A thumb rest must slide along a frame to suit different hands, and this piece joins the two. Origin: thumb axis; x to the wrist, y inward, z up. Five a year, dry indoors.

The rest's flat side is at y −14.7 and its top at z 9.5. Ahead of x −2.5 the top's inner edge rises, to z 11.8 at x −7.7, and the block must clear it. Four M2 screws enter it from inside at x 3.7 and 27.3, z −2.2 and 4.6.

The frame's underside is at z 14.5, from x −1 to 41. Its groove runs along x at y −12.3: neck 3 mm, flanks 25°, rising 2.4 mm. A loose jaw forms the groove's outer half and grips with about 120 N. A pocket in the jaw, x 26 to 41.6, y −14.5 to −12.3, rises to 5.3 mm above the underside. It must limit travel to 9 mm forward and 3 mm back.

The thumb pushes 20 N upward or sideways at x −52, z 11.5.

The block must slide when loose and resist the thumb's long lever when clamped. It is printed in resin, since a mould would never pay for itself at five a year.

A dovetail on top, 2.2 mm high with 25° flanks, runs from x 1 to 38.6. At 9 mm forward, 30.6 mm of it still lies under the jaw, so the sideways push keeps a long base.

At its rear a fin, 3.6 mm long and 1.6 mm wide, reaches 5 mm above the frame's underside, into the jaw's pocket. The pocket's ends lie 9 mm ahead of the fin and 3 mm behind it, so they set the travel without another part.

The side wall is 4.5 mm thick, and a shelf 4.9 mm thick lies over the thumb rest. Resin would not hold small threads through repeated changes, so four M2 brass inserts, 3 mm long, are bonded into the face at y −14.7.

CAD program (CadQuery, mm):

```python
"""Thumb block. Its origin lies on the thumb's axis."""

from math import radians, tan
import cadquery as cq

KNUCKLE_Z = 53
M16 = 1.6
M2 = 2
M3 = 3
CLEAR = {M16: 1.8, M2: 2.2, M3: 3.3}
INSERT = {M2: (3, 3), M3: (4, 5)}  # bond-in brass inserts: outside, length
GLUE_GAP = 0.2
LEAD_IN = 0.3
LEDGE_Y = (-27, -16)
LEDGE_Z = (-24.5, -15)
THUMB_AXIS = (-8.3, 14)
THUMB_D = 28
TAIL_Y = -14.7
TAIL_TOP = 9.5
THUMB_SCREWS = [(x, z) for x in (3.7, 27.3) for z in (-2.2, 4.6)]
BLOCK_X, BLOCK_Y, BLOCK_BOTTOM, BLOCK_R = (-7.7, 38.6), -19.2, (-5.7, -8.2), 4
RIB_FROM, RIB_Y, RIB_NECK, RIB_H, RIB_FLANK = 1, -20.6, 3, 2.2, 25
FIN_X, FIN_W, FIN_H, FIN_R, FIN_GAP = (35, BLOCK_X[1]), 1.6, 5, 0.4, 0.3


def outline(corners):
    """A polygon from (x, y, corner radius)."""
    points = [c[:2] for c in corners]
    sketch = cq.Sketch().polygon(points + points[:1])
    for x, y, r in corners:
        if r:
            sketch = sketch.reset().vertices(cq.selectors.NearestToPointSelector((x, y, 0))).fillet(r)
    return sketch.reset()


def flank(way, top):
    """One side of the dovetail in the frame's own (y, z), from its neck to this height over it; dy and dz shift it to the thumb's axis."""
    return [(RIB_Y + way * (RIB_NECK / 2 + h * tan(radians(RIB_FLANK))), LEDGE_Z[0] + h) for h in (0, top)]


(x0, x1), dy, dz = BLOCK_X, -THUMB_AXIS[0], KNUCKLE_Z - THUMB_AXIS[1]
top, inner, shelf = LEDGE_Z[0] + dz, LEDGE_Y[1] + dy, TAIL_TOP + 0.1

end_view = outline([(BLOCK_Y, -THUMB_D / 2, 0), (TAIL_Y, -THUMB_D / 2, 0), (TAIL_Y, shelf, 2), (inner, shelf, 1), (inner, top, 0.5), (BLOCK_Y, top, BLOCK_R)])
side_view = outline([(x0 + 1, BLOCK_BOTTOM[0], 0.6), (x1, BLOCK_BOTTOM[1], 0.6), (x1, top + 1, 0), (x0, top + 1, BLOCK_R + 2), (x0, 8, 0)])
block = (
    cq.Workplane("YZ", origin=(x0, 0, 0)).placeSketch(end_view).extrude(x1 - x0)
    .intersect(cq.Workplane("XZ").placeSketch(side_view).extrude(-BLOCK_Y))
    .cut(
        cq.Workplane("XY")
        .polyline([(x0 - 1, TAIL_Y - 1), (x0 + 10, inner + 1), (x0 - 1, inner + 1)]).close()
        .extrude(2 * top, both=True)
    )
)

# The dovetail, and its fin
dovetail = (
    cq.Workplane("YZ", origin=(RIB_FROM, 0, 0))
    .polyline([(y + dy, z + dz) for y, z in (*flank(-1, RIB_H), *flank(1, RIB_H)[::-1])]).close()
    .extrude(x1 - RIB_FROM)
)
fin = (
    cq.Workplane("XY", origin=(FIN_X[0], RIB_Y + dy - FIN_GAP - FIN_W, top + RIB_H))
    .rect(FIN_X[1] - FIN_X[0], FIN_W, centered=False)
    .extrude(FIN_H - RIB_H)
    .edges("|Z").fillet(FIN_R)
)
block = block.union(dovetail).union(fin)

insert_d = INSERT[M2][0] + GLUE_GAP
screws = [(z, x) for x, z in THUMB_SCREWS]  # the ZX plane looks along +Y
result = (
    block.copyWorkplane(cq.Workplane("ZX", origin=(0, TAIL_Y, 0)))
    .pushPoints(screws).hole(CLEAR[M2])
    .copyWorkplane(cq.Workplane("ZX", origin=(0, TAIL_Y, 0)))
    .pushPoints(screws).cskHole(insert_d, insert_d + 2 * LEAD_IN, 90, depth=INSERT[M2][1])
)
```
